We need the spring that clicks a small drone's folding arm into its open and folded positions. Take the fold axis as datum, with x along the spring towards its nose and y outward from the axis. The arm's round knuckle has a radius of 5.2 mm. Its notches have 30° flanks and let the nose sink to y = 4.7 at x = 0. The nose must press inward with 9 N there and about 15 N when it rides 0.5 mm higher between notches.

The housing offers a rib to rock on at x = −9, y = 6.4, on the spring's outer side. A second rib supports its inner side at y = 6.0, from x = −20.2 to −18.9, with its corner at x = −20.2 rounded to 0.65 mm, and a stop stands at x = −20.75. Clear height along the axis is 6.3 mm. Left and right arms are mirror images and should take the same piece. Outdoor use; 800,000 a year.

The spring is a leaf that rocks on the middle rib, 0.4 mm thick and 6 mm wide. At 15 N on a 9 mm lever, the leaf bends with 135 N·mm at the rib. Divided by 6 × 0.4² / 6 = 0.16 mm³, that is about 840 MPa. Soft stainless would yield, so the leaf is stamped and bent from 420 and then hardened.

With levers of 9 and about 10.3 mm, the leaf gives some 12 N per mm. The seated nose must therefore be deflected 0.72 mm for 9 N, and 0.5 mm more brings 15 N. The shape drawn is the one in place; the free nose has to stand further in by that 0.72 mm.

The nose is a V with 55° flanks and a 1.0 mm outer radius. It is steeper than the notches, so it rides out instead of wedging. The tail turns down 90° behind its rib and keeps the leaf from creeping forward. The leaf is the same about its mid-width, so turning it over suits the other hand.

The model, in CadQuery:

```python
"""Detent spring. A steel leaf that rocks on a rib: its nose clicks into the knuckle, and its tail hooks behind a second rib.

The origin is in the middle of the leaf's thickness and width at the rib on which it rocks: x = -9, y = 6.18 from the fold axis.
"""

from math import cos, radians, sin
import cadquery as cq

LEAF_T = 0.4
LEAF_W = 6.0
LEAF_BEND_R = 0.6
LEAF_REACH, LEAF_BACK, LEAF_HOOK = 9.0, 10.6, 2.2       # from the rib on which it rocks to the nose and to the tail, and the tail's hook
LEAF_MIDDLE, LEAF_ARCH, LEAF_FLANK, LEAF_TIP = 0.8, 2.0, 0.45, 0.7      # the flat past the rib, the slope beyond it, the straights of the nose
RAMP = 55.0


def leaf_line():
    """The detent leaf's middle line from the tail's hook toward the nose, as (straight, bend) pairs."""
    r, arch, ramp = LEAF_BEND_R + LEAF_T / 2, radians(LEAF_ARCH), radians(RAMP)
    span = (LEAF_REACH - LEAF_MIDDLE - 2 * r * sin(ramp) - LEAF_FLANK * cos(ramp)) / cos(arch)
    return [
        (LEAF_HOOK, -90),
        (LEAF_BACK + LEAF_MIDDLE, -LEAF_ARCH),
        (span, LEAF_ARCH - RAMP),
        (LEAF_FLANK, 2 * RAMP),
    ]


def leaf_side(offset):
    """The points of one side of the leaf, offset to the left of its middle line: its start, three for each bend, its end."""
    r = LEAF_BEND_R + LEAF_T / 2
    end, heading = cq.Vector(-LEAF_BACK - r, -r - LEAF_HOOK), 90.0

    def along(angle):
        return cq.Vector(cos(radians(angle)), sin(radians(angle)))

    def left(angle):
        return along(angle + 90)

    points = [end + left(heading) * offset]
    for length, angle in leaf_line():
        turn = r if angle > 0 else -r
        centre = end + along(heading) * length + left(heading) * turn
        points += [centre + left(heading + angle * part) * (offset - turn) for part in (0, 0.5, 1)]
        heading += angle
        end = centre - left(heading) * turn
    points.append(end + along(heading) * LEAF_TIP + left(heading) * offset)
    return [(p.x, p.y) for p in points]


def draw_side(profile, points):
    """Draw one side of the leaf from its first point, where the profile already is."""
    for i in range(1, len(points) - 1, 3):
        profile = profile.lineTo(*points[i]).threePointArc(points[i + 1], points[i + 2])
    return profile.lineTo(*points[-1])


lower = leaf_side(-LEAF_T / 2)
upper = leaf_side(LEAF_T / 2)[::-1]

profile = draw_side(cq.Workplane("XY").moveTo(*lower[0]), lower)
profile = draw_side(profile.lineTo(*upper[0]), upper)
spring = profile.close().extrude(LEAF_W / 2, both=True)

result = spring
```
